A pump's control valve has two stages, and one design of spool is to serve both: 4,000 a year. Distances are from the end plug's face, where the spool rests, in mm.

- Bore: 6 wide from 3.5 to 44; 7 wide from the plug to 3.5.
- Delivery oil, up to 250 bar, enters before 11 and pushes on the front end.
- Control way: 4.2 wide, centred at 18. At rest it must be open to the rear; when the spool moves back, to delivery.
- Behind it are more 4.2 ways. One stage has its drain at 27. The other has a link at 27 and a drain at 36, which must stay apart.
- The spring chamber, behind 44, must be sealed off.
- The spring's seat has a 90° conical hollow, its mouth at 46, and pushes with up to 900 N at the end of the travel.
- Travel: 1.5.

Three lands do the work in either stage. The first, from 15.7 to 19.5 mm, covers the control way and is 0.4 mm narrower than it. At rest the way is open 0.6 mm to the rear. After 0.4 mm of travel it opens slightly to both sides, so control pressure changes smoothly, at the price of a little leakage. The second land, 30 to 33, parts link and drain. The third, from 39 to 45, closes off the spring chamber.

A 6.6 mm head, 2 mm thick, runs in the wider part of the bore and ends the travel at 1.5 mm. The rear end is a cone that centres itself in the spring's seat.

Grooves round the lands even out the pressure, so the spool isn't pushed against one side. The necks are 3.8 mm: 900 N gives 79 MPa. It is 42CrMo4, turned, hardened and ground, with 0.015 mm of play.

The part in CadQuery (millimetres):

```python
"""Spool."""

import cadquery as cq

SPOOL_PLAY = 0.015
SPOOL_D = 6
SPOOL_STROKE = 1.5
SPOOL_CENTRE = 1.6
VALVE_PLUG_L = 8
PLUG_DRILL = 11.5
LANDS, SPOOL_HEAD_D = [(15.7, 19.5), (30, 33), (39, 45)], 6.6  # from the spool's nose, whose head ends the stroke
BALANCE_AT, BALANCE_W, BALANCE_D = (17.4, 31.3, 40.2, 41.6), 0.5, 5.4  # grooves that even out the pressure round the lands


def spool_outline():
    r, neck, outline = (SPOOL_D - SPOOL_PLAY) / 2, 1.9, []
    for start, end in LANDS:
        outline += [(neck, start), (r, start), (r, end), (neck, end)]
    head = PLUG_DRILL - VALVE_PLUG_L - SPOOL_STROKE
    return [(SPOOL_HEAD_D / 2, 0), (SPOOL_HEAD_D / 2, head), (neck, head), *outline[:-1], (0.5, LANDS[-1][1] + r - 0.5)]


outline = spool_outline()
part = (
    cq.Workplane("XZ")
    .polyline([(0, SPOOL_CENTRE / 2), (SPOOL_CENTRE / 2, 0), *outline, (0, outline[-1][1])])
    .close()
    .revolve(360, (0, 0, 0), (0, 1, 0))
)
for at in BALANCE_AT:
    groove = (
        cq.Workplane("XY", origin=(0, 0, at))
        .circle(SPOOL_HEAD_D / 2)
        .circle(BALANCE_D / 2)
        .extrude(BALANCE_W)
    )
    part = part.cut(groove)

result = part
```
